Some 300 a year are needed of a housing that guides a torch's height bar and lets a knob move it. From the bar's axis, level with the pinion: the bar is 18.92 mm thick; its rack is 6.35 mm wide and stands out to 12.5 mm in front. The pinion, 15.2 mm over its tips and 10 mm wide, turns across the bar 18.5 mm in front. Its bush, 16.04 mm outside, sits from 5.2 to 17 mm on the knob's side. A neighbouring housing offers a 25 mm round face with a 9 mm hole, 29 mm behind the bar and 8 mm up, in the plane of the bar's axis and facing away from the knob. Bar and torch weigh about 3 kg. The bar must lock by hand, yet not drop when unlocked.

Crossing barrels, a lug and two pairs of ears would mean much milling from solid, so it is investment cast in A356 and only the working faces are cut.

The sleeve is 28 mm outside and 56 mm long, reamed to 19 mm. A 22 mm boss crosses it for pinion and bush. The lug has an M8 thread, 16 mm deep.

Locking and holding are separate jobs, so each end of the sleeve is a clamp ring with its own M5 screw: one is tightened by hand, the other stays set to a drag of about 40 N, above the 30 N of weight. Two saw cuts, to 7 mm past the bar's axis, free the rings from the stiff boss so that they can close.

The rack way is 6.45 mm wide. In the rings an 8 mm relief widens it, so a closing ring grips the bar and not the rack.

The model, in FreeCAD:

```python
"""Upright housing."""

import FreeCAD as App
import Part
from FreeCAD import Vector

X, Y, Z = Vector(1, 0, 0), Vector(0, 1, 0), Vector(0, 0, 1)
NX = Vector(-1, 0, 0)
PITCH = {3: 0.5, 4: 0.7, 5: 0.8, 6: 1, 8: 1.25}  # ISO metric coarse
CLEAR = {3: 3.4, 4: 4.5, 5: 5.5, 6: 6.6, 8: 9}  # ISO 273 medium
LEAD_IN = 0.5


def bore(at, way, d, depth, kind="drill", through=True, sink=0):
    return at, way, d, depth, kind, through, sink


def fitted(at, way, d, depth, kind="bore", through=True):
    """A bored or reamed hole with a lead-in."""
    return bore(at, way, d, depth, kind, through, d + 2 * LEAD_IN)


UPRIGHT_BORE = 19
PINION_MODULE, PINION_TEETH = 0.8, 17
RACK_HEIGHT = 5
RACK_SINK = 2
KEYWAY = 6.45
UPRIGHT_SLEEVE = 28
UPRIGHT_SLEEVE_HALF = 28
PINION_BOSS = 22
PINION_SEAT = 16
BOSS_MOUTH = 17
BOSS_TAIL = 14
LUG_R = 12.5
LUG_T = 16
LUG_FROM_BAR = (29, 8)
EAR_Y, EAR_Z, EAR_R, EAR_HALF, SLIT = -20, 22, 6, 10, 3.2
RING_CUT_Z, RING_CUT, RING_ROOT = 13.6, 1.6, 7  # two saw cuts, to past the bar's axis, free the clamp rings from the pinion's boss
RACK_RELIEF, RACK_RELIEF_Y = 8, -10.7  # the rings close on the bar and stay clear of the rack
CAST_BLEND = 1.5

rack_floor = UPRIGHT_BORE / 2 - RACK_SINK
pitch_radius = PINION_MODULE * PINION_TEETH / 2
pinion_offset = rack_floor + RACK_HEIGHT - PINION_MODULE + pitch_radius

UPRIGHT_KEYWAY = UPRIGHT_SLEEVE / 2 + 0.2
UPRIGHT_HOUSING_HOLES = [
    fitted(Vector(0, 0, -UPRIGHT_SLEEVE_HALF), Z, UPRIGHT_BORE, 2 * UPRIGHT_SLEEVE_HALF, "ream"),
    fitted(Vector(-BOSS_MOUTH, -pinion_offset, 0), X, PINION_SEAT, 22.5, "ream", False),
    bore(Vector(LUG_T, *LUG_FROM_BAR), NX, 8, LUG_T, "tap"),
    bore(Vector(2, -pinion_offset - PINION_BOSS / 2, 0), Y, 3, 4),  # oil hole
    *[bore(Vector(-EAR_HALF, EAR_Y, z), X, CLEAR[5], 2 * EAR_HALF) for z in (-EAR_Z, EAR_Z)],
]


def block(x0, y0, z0, x1, y1, z1):
    corner = Vector(min(x0, x1), min(y0, y1), min(z0, z1))
    return Part.makeBox(abs(x1 - x0), abs(y1 - y0), abs(z1 - z0), corner)


def blind_depth(d, depth, kind):
    """How far the drill's full diameter goes in a blind hole."""
    return depth + (3 * PITCH[d] if kind == "tap" else 0.6 if kind == "ream" else 0)


def drill_size(d, kind):
    if kind == "tap":
        return round(d - PITCH[d] + 0.01, 1)
    if kind == "bore" or kind == "ream" and d > 13:
        return round(d) - 0.5
    return round(d - 0.2, 1) if kind == "ream" else d


def drill(part, bores):
    for at, way, d, depth, kind, through, sink in bores:
        part = part.cut(Part.makeCylinder(d / 2, depth, at, way))
        if not through and kind in ("tap", "ream"):
            part = part.cut(Part.makeCylinder(drill_size(d, kind) / 2, blind_depth(d, depth, kind), at, way))
        if sink:
            part = part.cut(Part.makeCone(sink / 2, d / 2, (sink - d) / 2, at, way))
    return part


def cast_barrel(at, way, d, length, seated=False):
    """A cast cylinder with rounded rims; a seated one has a square foot."""
    barrel = Part.makeCylinder(d / 2, length, at, way)
    rims = [e for e in barrel.Edges if isinstance(e.Curve, Part.Circle)]
    if seated:
        rims = [e for e in rims if e.CenterOfMass.distanceToPoint(at) > length / 2]
    return barrel.makeFillet(CAST_BLEND, rims)


def inside_corners(solid):
    def is_hollow(edge):
        middle = edge.valueAt((edge.FirstParameter + edge.LastParameter) / 2)
        normals = [
            face.normalAt(*face.Surface.parameter(middle))
            for face in solid.Faces
            if any(edge.isSame(e) for e in face.Edges)
        ]
        across = normals[0] - normals[-1]
        if across.Length <= 0.3:
            return False
        across.normalize()
        return all(solid.isInside(middle + across * step, 1e-6, False) for step in (-0.05, 0.05))

    return [e for e in solid.Edges if is_hollow(e)]


def web(x, a, b, width, length):
    """A round-ended web from a to b, each (y, z), starting at this x."""
    a, b = Vector(x, *a), Vector(x, *b)
    along = (b - a).normalize() * (width / 2)
    side = X.cross(along)
    wire = Part.Wire([
        Part.Arc(a + side, a - along, a - side).toShape(),
        Part.makeLine(a - side, b - side),
        Part.Arc(b - side, b + along, b + side).toShape(),
        Part.makeLine(b + side, a + side),
    ])
    return Part.Face(wire).extrude(Vector(length, 0, 0))


def upright_housing_casting():
    casting = cast_barrel(Vector(0, 0, -UPRIGHT_SLEEVE_HALF), Z, UPRIGHT_SLEEVE, 2 * UPRIGHT_SLEEVE_HALF)
    pieces = [
        cast_barrel(Vector(-BOSS_MOUTH, -pinion_offset, 0), X, PINION_BOSS, BOSS_MOUTH + BOSS_TAIL + 2),
        cast_barrel(Vector(0, *LUG_FROM_BAR), X, 2 * LUG_R, LUG_T, seated=True),
        web(0, (6, LUG_FROM_BAR[1]), LUG_FROM_BAR, 20, 11),
    ]
    for z in (-EAR_Z, EAR_Z):
        pieces.append(web(-EAR_HALF, (-3, z), (EAR_Y, z), 2 * EAR_R - 0.4, 2 * EAR_HALF))
    for piece in pieces:
        casting = casting.fuse(piece).removeSplitter()
    casting = casting.Solids[0]
    return casting.makeFillet(CAST_BLEND, inside_corners(casting))


housing = drill(upright_housing_casting(), UPRIGHT_HOUSING_HOLES)
housing = housing.cut(block(-KEYWAY / 2, -UPRIGHT_KEYWAY, -UPRIGHT_SLEEVE_HALF, KEYWAY / 2, 0, UPRIGHT_SLEEVE_HALF))
for end in (-1, 1):
    housing = housing.cut(block(-SLIT / 2, EAR_Y - EAR_R, end * RING_CUT_Z, SLIT / 2, 0, end * UPRIGHT_SLEEVE_HALF))
    housing = housing.cut(Part.makeCylinder(
        RACK_RELIEF / 2, UPRIGHT_SLEEVE_HALF - RING_CUT_Z, Vector(0, RACK_RELIEF_Y, end * RING_CUT_Z), Vector(0, 0, end)
    ))
for z in (-RING_CUT_Z, RING_CUT_Z):
    housing = housing.cut(block(-UPRIGHT_SLEEVE, EAR_Y, z - RING_CUT / 2, UPRIGHT_SLEEVE, RING_ROOT, z + RING_CUT / 2))

result = housing.removeSplitter()
Part.show(result)
```
